- Outlet for the encoder lead on top of a motor's rear cover. It holds the rubber bush that seals the lead.
- Datum: the lead's axis where it leaves the cover's top.
- Cover: PBT, 2.2 mm thick, with a 7.3 mm hole for the lead. Its top may be grooved or pitted up to 1.3 mm deep. It is 38 mm wide there and ends 6.5 mm behind the lead.
- Lead: 6.8 mm jacket. Its pull is taken inside the cover, not here.
- Bush: rubber, 9.8 mm outside, 6.6 mm bore, 4.8 mm long, tapering by 1° a side. It should be squeezed by about a fifth of its wall and needs spare room to spread.
- Height above the cover: 15 mm at most.
- Splash water, up to 94 °C. Not opened again.
- 30,000 a year.

The squeeze sets the central bore. With a 6.8 mm jacket inside it, a 9.4 mm seat leaves 1.3 mm for the bush's 1.6 mm wall, a squeeze of 19%. The seat is 7.3 mm deep for a 4.8 mm bush, so the rubber fills about 82% and can spread. A 1.5 mm roof with a 7.2 mm hole closes it, which makes the boss 8.8 mm high.

It must join the cover for good and keep water out, so it is moulded in the same PBT-GF30 and welded by ultrasound. A ring round the seat, 11.6 mm outside and 0.8 mm high, enters a groove in the cover and melts there in shear. The groove is asked of the cover's designer: 11.2 mm outside, 9.4 mm inside and 1.1 mm deep. With a ring of 11.2 mm nothing would overlap to melt, and the joint would neither hold nor seal; at 11.6 mm the overlap is 0.2 mm a side, and the 0.3 mm left under the ring takes the melt. Two 1.6 mm pegs, 11.3 mm to each side, keep it straight meanwhile.

The foot is 17 × 24.8 mm and ends level with the cover's rear. Solid, it would sink as it cools, so a pocket runs round the front and sides of the seat and leaves it a 1.3 mm wall there. All hollows open downwards, and the tool needs no slide.

The model, in build123d:

```python
"""Cable boss. Origin in the middle of its foot, 2 mm in front of the lead's axis; x points to the rear and z up."""

import math
from build123d import *

BOSS_PEG_Y, BOSS_PEG_D, BOSS_PEG_H = 11.3, 1.6, 1.1
BOSS_AT, ENCODER_LEAD_AT, ENCODER_LEAD_D = 87.5, 89.5, 6.8
BOSS_FOOT, BOSS_TOP, BOSS_STEP_H, BOSS_H, BOSS_WALL = (17, 24.8), (15, 23.8), 1.5, 8.8, 1.5
BUSH_SEAT_D = 9.4
WELD_RING_D, WELD_RING_H = 11.6, 0.8  # 0.2 a side over the cover's 11.2 groove, to melt in shear
tan = lambda degrees: math.tan(math.radians(degrees))


def drafted(sketch, z0, z1, angle):
    """The sketch's solid from z0 to z1, narrowing on the way by angle."""
    way = Vector(0, 0, math.copysign(1, z1 - z0))
    solids = [Solid.extrude(face.moved(Pos(0, 0, z0)), (0, 0, z1 - z0)) for face in sketch.faces()]
    return Part([s.draft([f for f in s.faces() if abs(f.normal_at().Z) < 0.1], Plane((0, 0, z0), z_dir=way), angle) for s in solids])


def cone(d, z0, z1, angle, at=(0, 0)):
    """A round of diameter d at z0, narrowing toward z1 by angle."""
    plane, h = Plane((*at, z0), x_dir=(1, 0, 0), z_dir=(0, 0, z1 - z0)), abs(z1 - z0)
    return Solid.make_cone(d / 2, d / 2 - h * tan(angle), h, plane) if angle else Solid.make_cylinder(d / 2, h, plane)


def rounded(w, h, r, at=(0, 0)):
    with BuildSketch() as sketch:
        with Locations(at):
            RectangleRounded(w, h, r)
    return sketch.sketch


LEAD_SPOT = (ENCODER_LEAD_AT - BOSS_AT, 0)


def weld_ring(top):
    """The ring round the lead by which the boss is welded into the cover, in the boss's frame"""
    return cone(WELD_RING_D + 2 * top * tan(2), top, -WELD_RING_H, 2, LEAD_SPOT) - cone(BUSH_SEAT_D, 0, -WELD_RING_H, -2, LEAD_SPOT)


BUSH_H = BOSS_H - BOSS_WALL


def boss_hollows():
    """The seat of the bush, the lead's hole, and a pocket round them"""
    with BuildSketch() as pocket:
        with Locations((0.3, 0)):
            Rectangle(BOSS_FOOT[0] - 5, BOSS_FOOT[1] - 4.6)
        with Locations((LEAD_SPOT[0] + BUSH_SEAT_D / 2, 0)):
            SlotCenterToCenter(BUSH_SEAT_D, BUSH_SEAT_D + 2.6, mode=Mode.SUBTRACT)
        fillet(pocket.vertices().filter_by(lambda v: v.X > 5 or v.X < -5), 0.8)
    return [drafted(pocket.sketch, 0, BUSH_H, 1), cone(BUSH_SEAT_D, 0, BUSH_H, 1, LEAD_SPOT), cone(ENCODER_LEAD_D + 0.4, BUSH_H, BOSS_H, 2, LEAD_SPOT)]


lean = (BOSS_FOOT[0] - BOSS_TOP[0]) / 2 - 0.45  # the front slopes, the rear stands upright
low, high = rounded(BOSS_FOOT[0] - 0.6, BOSS_FOOT[1] - 0.6, 1.2), rounded(*BOSS_TOP, 1.2, (lean, 0))
with BuildPart() as boss:
    loft([low.face().moved(Pos(0, 0, BOSS_STEP_H)), high.face().moved(Pos(0, 0, BOSS_H))], ruled=True)
    fillet(boss.faces().sort_by(Axis.Z)[-1].edges(), 0.6)
    add(drafted(rounded(*BOSS_FOOT, 1.5), 0, BOSS_STEP_H, 2))
    add([cone(BOSS_PEG_D, 0, -BOSS_PEG_H, 2, (0, s * BOSS_PEG_Y)) for s in (1, -1)])
    add(weld_ring(0))
    add(boss_hollows(), mode=Mode.SUBTRACT)

result = boss.part
```
